A thumb-worked part that locks a plug-in relay in its socket and lifts it out. Sizes in mm; y from the socket's lower end, z from its rear, x from the mid-plane.

- Pivots: 2.5 in diameter at y 24, z 31.3, from x ±6.4 to ±7.8.
- Relay: 13 wide, y 21.2 to 50.2, z 34.9 to 62.9. Lift it 2 to 3; its contacts let go at 3.3.
- Groove under the relay: y 33 to 35.4, down to z 30.9.
- Shelves at z 28.2 outside x ±6.4. Their lower end is a wall at y 21.2, which leans back from z 31.3 to y 20.15 at z 34.9. Bumps there, y 41.5 to 44.6, peak at x ±7.2, z 30.25, to hold it shut.
- Stop pockets inboard to x ±4.9; sloping roofs from y 29.8, z 32.6 to y 32.1, z 33.9 end the swing at 30°.
- Room: the next sockets' faces at x ±8.2; z up to 80.
- Thumb: 20 N to work it, 30 N against the stop.
- -40 to 70 °C; 500,000 a year.

Holding, lifting and latching can all be one moulding if the plastic springs, so I choose unfilled PA6 V0. Two side slides form the arms' outlines, the eyes and the windows.

The arms are about 1.2 mm thick and spread over the pivots at assembly. A 1.5 mm ejector bar joins them 10.6 mm from the axis; at 20° its top stands 2.5 mm above the relay's seat. Shut, it lies in the groove.

At the top, a ribbed thumb bar carries two ears that reach 1.4 mm over the relay. Small sprung hooks in the arms steady the relay's sides. Hooks that end at y 21.2, where the relay begins, would miss it, so these reach up to y 22.7 and lap it by 1.5 mm. The tails thin from 1.0 to 0.65 mm, so they spring about 0.5 mm over the bumps and just clear the next socket.

Two lugs, 2.3 mm long and 2.2 to 2.6 mm thick, meet the pocket roofs at 20°. Their fronts slope by 10°, to lie flat on the roofs. With 30 N at the bar's top each takes about 88 N, 0.9 mm from the arm. By plain bending that is some 34 MPa at the root, and moist PA6 yields near 45 MPa. Lugs 1.2 mm thick would let the lever swing to the 30° asked for, but would see some 140 MPa. So the swing stays 10° short; it still lifts the relay 2.5 mm and takes the ears clear of it.

The arm beside each lug is only 1.2 mm thick and bends too. It sees some 35 MPa if the load spreads over its whole width, and more close to the lug. That is still the weak spot and needs a test.

The lever goes on open at 20°: straight back until the lugs are just below the roofs' edges, then 2.7 mm down along the roofs' slope. The socket's designer is asked to set the lever's joint and its fitting path in the assembly to 20°.

The part in build123d (millimetres):

```python
"""Lever."""

from math import radians, tan
from build123d import *

PLAY = 0.1
SIDES = (-1, 1)
HALF = 7.8
SHELF_Z = 28.2
PIVOT_Y = 24
PIVOT_Z = 31.3
PIVOT_D = 2.5
ARM_IN = 6.6
ARM_DRAFT = 0.6
HEEL, HEEL_R, WAIST, WAIST_R = (21, 28.3), 3, (24.85, 48), 2
TAIL_TIP, TAIL_ROOT, TAIL_Z, TAIL_T, ARM_END = 44.8, 40.6, 30, (1.05, 0.75), 38.5
CROWN, KNEE = (32, 50.4), (24.1, 62.8)
THUMB_Y, THUMB_Z = 17.4, (53.4, 72.2)
LIP, GRIP_START, GRIP_END = (21.3, 64), (19.8, 65.6), (18.6, THUMB_Z[1])
GRIP_GROOVES, GRIP_NOTCH, THUMB_R = 6, 0.35, 3
EAR_X, EAR_Y = 4, 22.6  # ears at both ends of the lip reach 1.4 over a relay 29 long
EJECTOR, EJECTOR_D = (34.4, 33.2), 1.5  # lies deep enough to lift the relay by under 3, so that its blades stay gripped
WEB_Y, WEB_Z = (19.1, 20.1), (51.6, 63)  # for a relay 29 to 30 long and 28 high
NOTCH_X, NOTCH_END = (-1.5, 4), 60
CLIP_Z, CLIP_Y, CLIP_SLIT, CLIP_IN = (53.8, 58.9), (24.1, 23.4), 0.7, 6.25  # the hooks steady a relay 13 wide, and lap one 29 long by 1.5
CLIP_T, CLIP_LAND, CLIP_RAMP, CLIP_LEAD = 0.6, 0.6, 2, 0.7
LUG_IN = 5.1
LUG_Y = (30, 32.3)  # short enough to go in past the pocket roof's edge
LUG_Z = (HEEL[1], 30.53, 30.94)  # rear, and front at each end; the front lies flat on the pocket's roof at 20 degrees


def box(x0, x1, y0, y1, z0, z1):
    """A plain block between these faces."""
    return Solid.make_box(abs(x1 - x0), abs(y1 - y0), abs(z1 - z0), Plane((min(x0, x1), min(y0, y1), min(z0, z1))))


def outline(*points):
    """A closed outline for the sketch in hand, whichever way round its points run."""
    turn = sum(a[0] * b[1] - a[1] * b[0] for a, b in zip(points, points[1:] + points[:1]))
    return Polygon(*(points if turn > 0 else points[::-1]), align=None, mode=Mode.PRIVATE)


def lever_gap():
    """The room between the arms, drafted both ways from a crest that runs past the ejector bar to the web's edge."""
    reach = 50
    wide = ARM_IN + reach * tan(radians(ARM_DRAFT))
    with BuildPart() as gap:
        with BuildSketch(Plane((0, *EJECTOR))) as section:
            add(outline(*[(s * x, y) for s in SIDES for x, y in ((wide, -reach), (ARM_IN, 0), (wide, reach))[::s]]))
        extrude(amount=-reach)
        extrude(section.sketch, amount=reach + 5, dir=(0, WEB_Y[1] - EJECTOR[0], WEB_Z[0] - EJECTOR[1]))
    return gap.part


def lever_underside():
    """The recess under the web."""
    return box(-ARM_IN - PLAY, ARM_IN + PLAY, 0, WEB_Y[0], WEB_Z[0], LIP[1] + 1)


with BuildPart() as lever:
    with BuildSketch(Plane.YZ) as arm:
        with BuildLine():
            FilletPolyline((TAIL_TIP, SHELF_Z), HEEL, WAIST, (THUMB_Y, THUMB_Z[0]), radius=(HEEL_R, WAIST_R))
            Polyline((THUMB_Y, THUMB_Z[0]), (THUMB_Y, THUMB_Z[1]), GRIP_END, GRIP_START)
            RadiusArc(GRIP_START, LIP, -THUMB_R)
            Line(LIP, KNEE)
            ThreePointArc(KNEE, CROWN, (TAIL_ROOT, TAIL_Z))
            Polyline((TAIL_ROOT, TAIL_Z), (TAIL_TIP, TAIL_Z), (TAIL_TIP, SHELF_Z))
        make_face()
    extrude(amount=HALF, both=True)
    add(lever_gap(), mode=Mode.SUBTRACT)
    # Web and thumb bar, whose lip and ears lie over the relay's top edge
    with BuildSketch(Plane.YZ):
        add(outline((WEB_Y[0], WEB_Z[0]), (WEB_Y[1], WEB_Z[0]), (WEB_Y[1], WEB_Z[1]), (EAR_Y, WEB_Z[1]), (EAR_Y, THUMB_Z[1]), (THUMB_Y, THUMB_Z[1]), (THUMB_Y, LIP[1]), (WEB_Y[0], LIP[1])))
        add(arm.sketch_local, mode=Mode.INTERSECT)
    extrude(amount=HALF, both=True)
    add([lever_underside(), box(*NOTCH_X, *WEB_Y, WEB_Z[0], NOTCH_END), box(-EAR_X, EAR_X, LIP[0], EAR_Y, WEB_Z[1], LIP[1])], mode=Mode.SUBTRACT)
    # Grip ribs
    with BuildSketch(Plane.YZ):
        with Locations(*[Vector(GRIP_START) + (Vector(GRIP_END) - Vector(GRIP_START)) * (n + 0.3) / GRIP_GROOVES for n in range(GRIP_GROOVES)]):
            Rectangle(GRIP_NOTCH, GRIP_NOTCH, rotation=45)
    extrude(amount=HALF, both=True, mode=Mode.SUBTRACT)
    # Ejector bar and pivot eyes
    with BuildSketch(Plane.YZ), Locations(EJECTOR):
        Circle(EJECTOR_D / 2)
    extrude(amount=HALF, both=True)
    with BuildSketch(Plane.YZ), Locations((PIVOT_Y, PIVOT_Z)):
        Circle(PIVOT_D / 2 + PLAY)
    extrude(amount=HALF, both=True, mode=Mode.SUBTRACT)
    for s in SIDES:
        # Stop lug
        with BuildSketch(Plane.YZ.offset(s * LUG_IN)):
            add(outline((LUG_Y[0], LUG_Z[0]), (LUG_Y[1], LUG_Z[0]), (LUG_Y[1], LUG_Z[2]), (LUG_Y[0], LUG_Z[1])))
        extrude(amount=s * (HALF - LUG_IN))
        # The tails taper, to spring over the detent bumps clear of the next socket
        with BuildSketch(Plane.XY.offset(SHELF_Z)):
            root, end = (s * (ARM_IN + t) for t in TAIL_T)
            add(outline((s * HALF, ARM_END), (s * HALF, TAIL_TIP), (end, TAIL_TIP), (root, ARM_END + 1)))
        extrude(amount=10, mode=Mode.SUBTRACT)
        # A window with a sprung hook for the relay's cover
        with BuildSketch(Plane.YZ.offset(s * (CLIP_IN - 2 * PLAY))):
            add(outline((WEB_Y[0], CLIP_Z[0]), (CLIP_Y[0], CLIP_Z[0]), (CLIP_Y[1], CLIP_Z[1]), (WEB_Y[0], CLIP_Z[1])))
        extrude(amount=s * HALF, mode=Mode.SUBTRACT)
        with BuildSketch(Plane.XZ.offset(-WEB_Y[1])):
            inner, outer, tip = s * ARM_IN, s * (ARM_IN + CLIP_T), CLIP_Z[1] - CLIP_SLIT
            add(outline((outer, CLIP_Z[0]), (outer, tip), (s * CLIP_IN, tip), (s * CLIP_IN, tip - CLIP_LAND), (inner, tip - CLIP_RAMP), (inner, CLIP_Z[0])))
        edge = CLIP_Y[1] - CLIP_SLIT
        extrude(amount=WEB_Y[1] - edge)
        with BuildSketch(Plane.XY.offset(tip)):
            add(outline((inner, edge), (s * CLIP_IN, edge), (s * CLIP_IN, edge - CLIP_LEAD)))
        extrude(amount=-CLIP_RAMP, mode=Mode.SUBTRACT)

result = lever.part
```
